On a spacecraft hinge, a loose aluminium sleeve keeps a torsion spring's coil from rubbing on the pivot pin. We need the bearing piece that goes in each end of that sleeve.

- Pin: 9.97 mm diameter, titanium.
- Sleeve: 23 mm bore, 25 mm outside, 48.5 mm long.
- Sleeve and both liners share a 51 mm space between the fork's cheek and the spring's cap, and must stay free to turn there.
- The liner must not slip into the sleeve or wander out of it.
- Side load: up to about 60 N if the coil leans on the sleeve.
- Vacuum, no liquid lubricant, +20 down to -60 °C; non-magnetic.
- 24 a year.

The piece has to slide dry on titanium in the cold, which suits PTFE. PTFE shrinks far more than metal, so a press fit in the sleeve would go loose. I leave it free on both sides instead: 22.9 mm in the 23 mm sleeve, and a 10.2 mm bore on the pin. Cooling by 80 K closes that bore by about 0.1 mm, which still leaves it clear of the 9.97 mm pin.

A 1 mm flange, as wide as the sleeve, stops the liner from slipping in, and the cheek or cap stops it from coming out. Two flanges and the sleeve take 50.5 of the 51 mm, so 0.5 mm of end play remains. The barrel goes 5 mm into the sleeve, with a 0.5 mm chamfer to start it. Over 6 mm of bore, 60 N is about 1 MPa. It is turned, drilled and parted off from bar.

CAD program (build123d, mm):

```python
"""Sleeve liner. Free on the pin and in the sleeve, since PTFE would lose a press fit in the cold; its flange keeps it in."""

from build123d import *

GLUE = 0.1                        # here the barrel's play in the sleeve, on the diameter; the liner is not glued
PIN_D = 10
SLEEVE_D = 25
SLEEVE_BORE = 23
LINER_FLANGE = 1
LINER_L = 5
LINER_BORE = PIN_D + 0.2


def half_section(*points):
    """A turned outline of (radius, z) points."""
    with BuildSketch(Plane.XZ) as sketch:
        Polygon(*points, align=None)
    return sketch.sketch


bore, seat = LINER_BORE / 2, (SLEEVE_BORE - GLUE) / 2
with BuildPart() as liner:
    revolve(half_section((bore, -LINER_FLANGE), (SLEEVE_D / 2, -LINER_FLANGE), (SLEEVE_D / 2, 0), (seat, 0), (seat, LINER_L - 0.5), (seat - 0.5, LINER_L), (bore, LINER_L)), Axis.Z)

result = liner.part
```
